Sixty of these wheels are needed a year, twelve for each crate washing line. Four carry a transfer car along level steel tubes 80 mm wide; the others guide two lift carriages along the 80 mm edges of upright columns. Each wheel turns on a fixed steel axle of 24.7 mm diameter, whose middle is 35 mm above the tube or 35.5 mm from the column's edge, between a 40 mm collar and a 36 mm washer that stand 101 mm apart. The wheel must keep itself on the track from both sides. The worst load is 900 N at 0.2 m/s, in water and detergent, and nobody will grease it.

Water and no grease rule out plain steel on steel, and ball bearings would need seals. Acetal runs directly on the steel axle. The pressure is only 900 / (24.7 x 100) = 0.36 MPa, and the bore slides at about 0.07 m/s.

The tread's radius is 35 mm, as the axle's height above the tube asks; at the columns that leaves 0.5 mm of play. The tread is 82 mm wide, 1 mm wider than the track on each side, and flanges of 45 mm radius reach 10 mm down past its edges. Each flange is 9 mm thick, with 1 mm chamfers on its outer edge. That makes the wheel 100 mm wide and leaves 1 mm of end play.

The bore is 25 mm, 0.3 mm over the axle. Sixty a year don't justify a mould, so the wheel is turned from rod, and its bore is drilled and reamed.

CAD program (CadQuery, mm):

```python
"""Flanged wheel. Runs on a face 80 wide, with 1 of play on each side."""

import cadquery as cq

PIN_BORE = 25
WHEEL_R = 35
WHEEL_FLANGE = 45
WHEEL_W = 100


def lathe(profile):
    """Revolves a profile of (radius, z) about z."""
    return cq.Workplane("XZ").polyline(profile).close().revolve(360, (0, 0), (0, 1))


r, rim, w = PIN_BORE / 2, WHEEL_FLANGE, WHEEL_W

result = lathe([(r, 0), (rim - 1, 0), (rim, 1), (rim, 9), (WHEEL_R, 9), (WHEEL_R, w - 9), (rim, w - 9), (rim, w - 1), (rim - 1, w), (r, w)])
```
